- Bridge that carries the travelling head of a soldering robot between two columns, 744 mm apart.
- Datum: midway between the columns (x), the rails' seats (y, forward), the beam's mid-height (z).
- Two 15 mm rails, 640 long, centred on x = 17, at z = ±28.5; M4 screws every 60 mm.
- Belt: middle at y = 6.5. Motor axis at x = 316 with its flange at y = -8 (pilot 38.1, holes on a 47.14 square); idler at x = -353, adjustable 6 mm toward the motor and 3 mm away.
- The carriage passes at y = 28.
- Each column has a 6 mm dowel at y = -27.5, z = 43.5, to rest the beam on while it is squared.
- Each column has four clearance holes for M5 bolts, at y = -15.5 and -39.5, z = ±42.
- The idler's slide has a key 14 long and 10 wide, and two M4 lock screws at x = -345, z = ±15.5.
- The head's cables leave through its top.
- Screwed on in front: the end stop (two M4 at x = -350.7, z = -26 and -41) and the home sensor (two M3 at x = -349 and -331, z = 35.5), whose cable needs a 10 mm hole at x = -361, z = 29.
- Screwed on top: the cable chain (two M3 at x = -325 and -313, y = 3.5). At the rear: the motor's hood (two M4 at x = 250, z = ±20).
- Load: 11 kg, centred 110 mm ahead of the seats. The tip works up to 370 mm below and should move less than 0.05 mm from bending.
- One per machine, 300 a year.

The load hangs ahead of the beam, so twist matters more than sag. I choose an extrusion 100 mm tall and 75 mm deep with a closed box behind its web. The weight of 108 N bends it by less than 0.01 mm. The load hangs 136 mm ahead of the box's middle; this moment of 15 N m twists the beam by about 0.0001 rad, which moves the tip 0.04 mm.

In front of the web is an open channel that holds rails and belt. The rail seats are milled 2 mm deep into 10 mm thick bands, and their outer walls are the shoulders that align the rails. Eight millimetres remain for the M4 threads. Motor bore and idler slots are cut in the same set-up. A window in the rear wall lets the motor into the box; it costs some stiffness near that end, so the twist is still to be tested.

The top wall rests on the columns' dowels from inside, and four M5 ports at each end take the bolts. Two 13 mm holes in the top pass the cables.

The model, in CadQuery:

```python
"""Beam. x and z are the brief's; y runs backward here, and the rails' seats lie at y = 554.5."""

import math
import cadquery as cq

PITCH = {3: 0.5, 4: 0.7, 5: 0.8, 6: 1, 8: 1.25}
CLEAR = {3: 3.4, 4: 4.5, 5: 5.5, 6: 6.6, 8: 9}
BOTH = (-1, 1)


def grid(xs, ys):
    return [(x, y) for x in xs for y in ys]


def corners(across, along, x=0, y=0):
    return grid((x - across / 2, x + across / 2), (y - along / 2, y + along / 2))


def row(pitch, count, middle=0):
    return [middle + pitch * (k - (count - 1) / 2) for k in range(count)]


def shifted(points, by):
    return [(a + by[0], b + by[1]) for a, b in points]


HALF = 372
SENSOR_WAY_D = 10
WEB_T = 5
NEMA23_HOLES = corners(47.14, 47.14)
NEMA23_PILOT = 38.1
MOTOR_WINDOW = (72, 60)
MOTOR_WINDOW_SHIFT = 4
IDLER_KEY = (14, 10)
IDLER_LOCKS = [(-8, -15.5), (-8, 15.5)]
SLACK, TAKE_UP = 6, 3  # the idler's way toward the motor, to put the belt on, and away from it
BUMPER_H = 15
END_STOP_SCREWS = (-7.5, 7.5)
HIGH_STOP = (29, 25.4)
SENSOR_SCREWS = [(-9, -4), (9, -4)]
SENSOR_AHEAD = 17
RAIL15 = dict(w=15, pitch=60, step=2)
RISER_Y = 582  # middle of the columns' cable way, and of the cable holes in the top
BEAM_H = 100
BEAM_FRONT = 528
BEAM_REAR = 603
BEAM_WALL = 3.5
BEAM_BACK = 4
SEAT_Y, SEAT_W, SEAT_EDGE, WEB_Y = 554.5, 15.88, 20.5, 557.5
BAND_Y = SEAT_Y - RAIL15["step"]
BEAM_PORTS = grid((570, 594), (-42, 42))
X_CARRIAGE_W = 110
X_MAX = HALF - BUMPER_H - X_CARRIAGE_W / 2
X_TRAVEL = 570
X_MIN = X_MAX - X_TRAVEL
X_RAIL_Z, X_RAIL_L, X_RAIL_MID = 28.5, 640, X_MIN + X_TRAVEL / 2
X_RAIL_SCREWS = grid(row(RAIL15["pitch"], 11, X_RAIL_MID), (-X_RAIL_Z, X_RAIL_Z))
RAIL_SEAT_Z = [s * (X_RAIL_Z + (RAIL15["w"] - SEAT_W) / 2) for s in BOTH]
X_MOTOR, X_SPAN = 316, 669
X_STOP = (X_MIN - X_CARRIAGE_W / 2 - BUMPER_H, -33.5)
X_SENSOR = (X_MIN - X_CARRIAGE_W / 2 - SENSOR_AHEAD, 39.5)
X_SENSOR_WAY, HARNESS_X, HARNESS_WAY_D = (-361, 29), (-359, -342), 13
HOOD_SCREWS = grid([X_MOTOR - 66], (-20, 20))
CHAIN_Y = 565
CHAIN_X = -305
CHAIN_SCREWS = [(-20, -14), (-8, -14)]


def span(width, middle=0):
    return middle - width / 2, middle + width / 2


def front(y):
    """Workplane in x and z that looks to the front; holes run backward from it."""
    return cq.Workplane("XZ", origin=(0, y, 0))


def side(x):
    """Workplane in y and z that looks to the right; holes run to the left from it."""
    return cq.Workplane("YZ", origin=(x, 0, 0))


def drill(body, face, points, d, depth):
    return body.copyWorkplane(face).pushPoints(points).hole(d, depth)


def tap(body, face, points, m, depth, blind=False):
    body = drill(body, face, points, m, depth)
    if blind:
        body = drill(body, face, points, m - PITCH[m], depth + 3 * PITCH[m])
    return body


def window(xs, ys, radius):
    return (
        cq.Sketch()
        .push([(sum(xs) / 2, sum(ys) / 2)])
        .rect(abs(xs[1] - xs[0]), abs(ys[1] - ys[0]))
        .reset()
        .vertices()
        .fillet(radius)
    )


def bar(ys, zs, radius):
    """A rounded bar over the whole length of the beam."""
    return side(0).placeSketch(window(ys, zs, radius)).extrude(HALF, both=True)


def drive_seats(body):
    """The NEMA 23 face on the back of a web, and the slots of the idler slide; x runs from the motor to the idler."""
    body = drill(body, front(WEB_Y), [(X_MOTOR, 0)], NEMA23_PILOT + 0.1, WEB_T)
    body = tap(body, front(WEB_Y - WEB_T), shifted(NEMA23_HOLES, (X_MOTOR, 0)), 5, 2 * WEB_T)
    idler_x = X_MOTOR - X_SPAN - (TAKE_UP - SLACK) / 2
    idler = cq.Workplane(cq.Plane(origin=(idler_x, WEB_Y, 0), xDir=(-1, 0, 0), normal=(0, -1, 0)))
    return (
        body.copyWorkplane(idler)
        .slot2D(IDLER_KEY[0] + SLACK + TAKE_UP, IDLER_KEY[1] + 0.2)
        .cutBlind(-WEB_T)
        .copyWorkplane(idler)
        .pushPoints(IDLER_LOCKS)
        .slot2D(SLACK + TAKE_UP + CLEAR[4], CLEAR[4])
        .cutBlind(-WEB_T)
    )


def end_stop_screws(long):
    return grid([-long / 2], END_STOP_SCREWS)


def beam_profile():
    inside = span(BEAM_H - 2 * BEAM_WALL)
    channel = (
        side(0)
        .polyline([
            (BEAM_FRONT, inside[0]),
            (BAND_Y, inside[0]),
            (BAND_Y, -SEAT_EDGE),
            (WEB_Y, -SEAT_EDGE),
            (WEB_Y, SEAT_EDGE),
            (BAND_Y, SEAT_EDGE),
            (BAND_Y, inside[1]),
            (BEAM_FRONT, inside[1]),
        ])
        .close()
        .extrude(HALF, both=True)
        .edges("|X and >Y")
        .fillet(0.5)
    )
    body = bar((BEAM_FRONT, BEAM_REAR), span(BEAM_H), 1).cut(channel)
    body = body.cut(bar((WEB_Y + WEB_T, BEAM_REAR - BEAM_BACK), inside, 1))
    for y, z in BEAM_PORTS:
        ys = (WEB_Y, y + 4.3) if y < RISER_Y else (y - 4.3, BEAM_REAR - 0.5)
        zs = (z - math.copysign(4.5, z), math.copysign(BEAM_H / 2 - 0.5, z))
        body = body.union(bar(ys, zs, 2))
    # screw ports of the extrusion, at the tap's core size
    return body.cut(side(0).pushPoints(BEAM_PORTS).circle((5 - PITCH[5]) / 2).extrude(HALF, both=True))


beam = beam_profile()

# rail seats; their outer walls are the datum shoulders
beam = beam.cut(
    front(SEAT_Y)
    .pushPoints(grid([X_RAIL_MID], RAIL_SEAT_Z))
    .slot2D(X_RAIL_L + SEAT_W, SEAT_W)
    .extrude(RAIL15["step"])
)
beam = drive_seats(beam)
beam = beam.cut(
    front(BEAM_REAR)
    .placeSketch(window(span(MOTOR_WINDOW[0], X_MOTOR + MOTOR_WINDOW_SHIFT), span(MOTOR_WINDOW[1]), 5))
    .extrude(BEAM_BACK)
)
for x in (-HALF + 16, HALF):
    beam = tap(beam, side(x), BEAM_PORTS, 5, 16)
beam = tap(beam, front(SEAT_Y), X_RAIL_SCREWS, 4, WEB_Y + WEB_T - SEAT_Y)
beam = tap(beam, front(BAND_Y), shifted(SENSOR_SCREWS, X_SENSOR), 3, 6, blind=True)
beam = drill(beam, front(BAND_Y), [X_SENSOR_WAY], SENSOR_WAY_D, WEB_Y + WEB_T - BAND_Y)
beam = tap(beam, front(BAND_Y), shifted(end_stop_screws(HIGH_STOP[1]), X_STOP), 4, 6, blind=True)
beam = tap(beam, front(BEAM_REAR - BEAM_BACK), HOOD_SCREWS, 4, BEAM_BACK)

top = cq.Workplane("XY", origin=(0, 0, BEAM_H / 2))
beam = tap(beam, top, shifted(CHAIN_SCREWS, (CHAIN_X, CHAIN_Y)), 3, BEAM_WALL)
beam = drill(beam, top, [(x, RISER_Y) for x in HARNESS_X], HARNESS_WAY_D, BEAM_WALL)

result = beam
```
